An industrial robot must carry its type, serial number and electrical data where a fitter can read them.

- The plate sits on the side wall of the robot's cast base, which is flat and painted.
- The wall has four M3 threads, 7 mm deep, at the corners of a rectangle 76 mm wide and 60 mm high. Button-head screws M3 × 6 are used.
- The flat area round the centre of these threads is 110 mm wide and 90 mm high.
- The data need a clear field of at least 60 × 50 mm.
- It hangs indoors in a press shop, is wiped with oily rags and bears no load. Hands brush past it.
- 800 are needed a year.

The plate carries only print, so it can be thin. I choose 0.8 mm aluminium 5052-H32: the M3 × 6 screws keep about 5 mm in their threads, and anodising gives a surface that stands wiping.

The outline is 88 × 72 mm. That leaves 6 mm from each hole's centre to the edges, so the 5.7 mm screw heads lie wholly on the plate, and it stays inside the 110 × 90 mm flat. Between the heads, 70 mm of width is free for the data.

The four holes are 3.4 mm, which takes up the scatter of threads in a casting. The laser cuts outline and holes in one pass, so no tool is needed. Corners have a 2 mm radius and the edges are tumbled, because hands pass here.

The part in build123d (millimetres):

```python
"""Rating plate."""

import math
from typing import NamedTuple
from build123d import *

class Holes(NamedTuple):
    """A pattern of holes in a face. kind: through, blind, ream, dowel (reamed blind), tap or tap through; head: (d,) countersunk, (d, depth) counterbored."""
    face: Plane
    at: list
    d: float
    depth: float
    kind: str = "through"
    head: tuple = ()
    fine: float = 0

    @property
    def pitch(self):
        return self.fine or COARSE[self.d]


class Seat(NamedTuple):
    """A stepped bore in a face: (diameter, depth, lead-in) for each step, from the mouth inward."""
    face: Plane
    steps: list


class Slot(NamedTuple):
    """A blind slot for a dowel. It points toward the pilot or dowel that centres the piece: its flanks clock, and its ends stay free."""
    face: Plane
    at: list
    wide: float
    depth: float
    toward: tuple


class Cycloid(NamedTuple):
    """Catalogue sizes of a two-stage cycloidal reducer; depths are from its output face."""
    outside: float
    pilot: float
    carrier: float
    bore: float
    long: float
    flange_from: float
    flange_to: float
    circle: float
    screws: int
    screw: int
    clock: float
    out_at: tuple
    out_screw: int
    out_dowel: tuple
    pins: int
    pin_r: float
    pin_d: float
    throw: float
    cranks: tuple
    crank_r: float
    journal: float
    gear: float
    hollow: bool = False

    @property
    def case_dowel(self):
        return polar(self.circle / 2, self.clock - 180 / self.screws)


def polar(r, angle, about=(0, 0)):
    return (about[0] + r * math.cos(math.radians(angle)), about[1] + r * math.sin(math.radians(angle)))


def ring(count, circle, start=0):
    return [polar(circle / 2, start + 360 * k / count) for k in range(count)]


def grid(wide, high):
    return [(i * wide / 2, j * high / 2) for i, j in ((1, 1), (-1, 1), (-1, -1), (1, -1))]


def mirrored(*points):
    return [(x, -y) for x, y in points]


def upper(z, x=0, y=0):
    return Plane((x, y, z), (1, 0, 0), (0, 0, 1))


def lower(z, x=0, y=0):
    return Plane((x, y, z), (1, 0, 0), (0, 0, -1))


def front(y, x=0, z=0):
    return Plane((x, y, z), (1, 0, 0), (0, -1, 0))


def back(y, x=0, z=0):
    return Plane((x, y, z), (1, 0, 0), (0, 1, 0))


def endwise(way, x, y=0, z=0):
    return Plane((x, y, z), (0, 1, 0), (way, 0, 0))


def slotted(face, at, toward=(0, 0), pin=None):
    d, long = pin or DOWEL
    return Slot(face, at, d + SLOT_PLAY, long / 2 + 0.5, toward)


COARSE = {3: 0.5, 4: 0.7, 5: 0.8, 6: 1, 8: 1.25, 10: 1.5, 12: 1.75, 14: 2}
CLEAR = {3: 3.4, 4: 4.5, 5: 5.5, 6: 6.6, 8: 9, 10: 11, 12: 13.5, 14: 15.5}  # ISO 273
CENTRE = [(0, 0)]
LEAD = 0.5  # lead-in on seats and shaft ends
DRAFT = 1.5
DOWEL, FOOT_DOWEL = (6, 12), (12, 24)  # m6 in H7: hardened ISO 8734 clock reducers, rod anchor and tool flange, ISO 2338 the foot
SLOT_PLAY = 0.02
PLUG_D, PLUG_PITCH = 10, 1  # DIN 908 grease plugs
CORD, GROOVE = 2, (2.7, 1.5)  # O-rings, and their grooves: wide, deep
WAIST_ZERO_Z = 250
WAIST_CLOCK = 30
WAIST_UNIT = Cycloid(outside=222, pilot=182, carrier=150, bore=66, long=77, flange_from=18, flange_to=63, circle=204, screws=8, screw=10, clock=22,
                     out_at=tuple(polar(60, a + b) for a in (30, 150, 270) for b in (-22, 0, 22)), out_screw=10, out_dowel=polar(47, 30),
                     pins=52, pin_r=82, pin_d=5, throw=1.2, cranks=(90, 210, 330), crank_r=61.25, journal=20, gear=46.25, hollow=True)
TUBE_SEAL = (55, 72, 8)
PLATE_T = 20
FOOT_AT, FOOT_DOWEL_AT = grid(290, 290), [(172, -116), (172, 116)]
FOOT_TOP = 41
BASE_PARTING = 36
WAIST_FACE = 180
BASE_CEILING = 158
REAR_X = -239
REAR_WIDE = 182
REAR_TOP = 158
REAR_ROOM = (160, 98)
REAR_MID = (BASE_PARTING + REAR_TOP) / 2
REAR_FACE = Plane((REAR_X, 0, REAR_MID), (0, -1, 0), (-1, 0, 0))
HATCH_FACE = back(87, -172, REAR_MID)
HATCH_AT = grid(104, 72)
LABEL, LABEL_T, LABEL_Z = (88, 72), 0.8, 100
LABEL_FACE = Plane(front(-REAR_WIDE / 2 + (LABEL_Z - BASE_PARTING) * math.tan(math.radians(DRAFT)), -182, LABEL_Z).location * Rot(-DRAFT, 0, 0))
TUBE_D = TUBE_SEAL[0]
TUBE_AT = ring(4, 68, 45)
WAIST_FACE_RING, WAIST_DRAIN, DRAIN_MOUTH_Y = 73, back(110, 10, 167), 32  # old grease leaves below the reducer
STAY_AT = [(0, -7), (0, 7)]
BASE_STAY = (50, 76, 86, 106)
BASE_EARTH = lower(BASE_CEILING, -62, 52)  # a spot face that is masked from the paint
BASE_CUTS = {
    "foot seats": [Seat(upper(FOOT_TOP, *at), [(30, 2, 0)]) for at in FOOT_AT],
    "foot": Holes(upper(FOOT_TOP - 2), FOOT_AT, CLEAR[14], FOOT_TOP - 2 - PLATE_T),
    "dowels": Holes(upper(FOOT_TOP), FOOT_DOWEL_AT, FOOT_DOWEL[0], FOOT_TOP - PLATE_T, "ream"),
    "dowel slot": slotted(lower(PLATE_T), mirrored(FOOT_DOWEL_AT[1]), *mirrored(FOOT_DOWEL_AT[0]), FOOT_DOWEL),
    "carrier dowel": slotted(upper(WAIST_FACE).rotated((0, 0, WAIST_CLOCK)), mirrored(WAIST_UNIT.out_dowel)),
    "zero": Holes(endwise(-1, -160, 0, WAIST_ZERO_Z), CENTRE, DOWEL[0], 26, "ream"),
    "earth seat": Seat(BASE_EARTH.offset(2), [(20, 2, 0)]),
    "earth": Holes(BASE_EARTH, CENTRE, 5, 10, "tap"),
    "pilot": Seat(upper(WAIST_FACE + 3), [(WAIST_UNIT.carrier, 3, LEAD), (WAIST_FACE_RING + 2 * CORD, 3 + GROOVE[1], 0), (TUBE_D, WAIST_FACE + 5 - BASE_CEILING, LEAD)]),
    "drain mouth": Holes(upper(WAIST_FACE - GROOVE[1], WAIST_DRAIN.origin.X, DRAIN_MOUTH_Y), CENTRE, 5, 10, "blind"),
    "drain way": Holes(WAIST_DRAIN, CENTRE, 8.5, WAIST_DRAIN.origin.Y - DRAIN_MOUTH_Y, "blind"),
    "drain seat": Seat(WAIST_DRAIN.offset(3), [(16, 3, 0)]),
    "drain": Holes(WAIST_DRAIN, CENTRE, PLUG_D, 10, "tap", fine=PLUG_PITCH),
    "ceiling": Seat(lower(BASE_CEILING - 2), [(162, 2, 0), (TUBE_D + 2 * GROOVE[1], 2 + GROOVE[0], 0)]),
    "stay": Holes(lower(BASE_CEILING, -BASE_STAY[0]), STAY_AT, 5, 10, "tap"),
    "carrier": Holes(lower(BASE_CEILING).rotated((0, 0, WAIST_CLOCK)), WAIST_UNIT.out_at, CLEAR[10], WAIST_FACE - BASE_CEILING),
    "tube": Holes(lower(BASE_CEILING), TUBE_AT, 4, 9, "tap"),
    "plate": Holes(REAR_FACE, grid(162, 106), 5, 12, "tap"),
    "hatch": Holes(HATCH_FACE, HATCH_AT, 4, HATCH_FACE.origin.Y - REAR_ROOM[0] / 2, "tap through"),
    "label": Holes(LABEL_FACE, grid(76, 60), 3, 7, "tap"),
}


def outline(corners):
    """A face through corners (x, y); a third number rounds that corner."""
    points = [c[:2] for c in corners]
    turning = sum(a[0] * b[1] - a[1] * b[0] for a, b in zip(points, points[1:] + points[:1]))
    with BuildSketch() as sketch:
        Polygon(*(points if turning > 0 else points[::-1]), align=None)
        for x, y, radius in (c for c in corners if len(c) > 2):
            fillet(sketch.vertices().sort_by_distance((x, y, 0))[0], radius)
    return sketch.sketch


def oblong(wide, high, radius, at=(0, 0)):
    return outline([(at[0] + x, at[1] + y, radius) for x, y in grid(wide, high)])


def pierced(sketch, *patterns):
    """The sketch with patterns of round holes, (places, diameter) each."""
    with BuildSketch() as result:
        add(sketch)
        for places, d in patterns:
            with Locations(*places):
                Circle(d / 2, mode=Mode.SUBTRACT)
    return result.sketch


with BuildPart() as plate:
    extrude(pierced(oblong(*LABEL, 2), (BASE_CUTS["label"].at, CLEAR[3])), LABEL_T)

result = plate.part
```
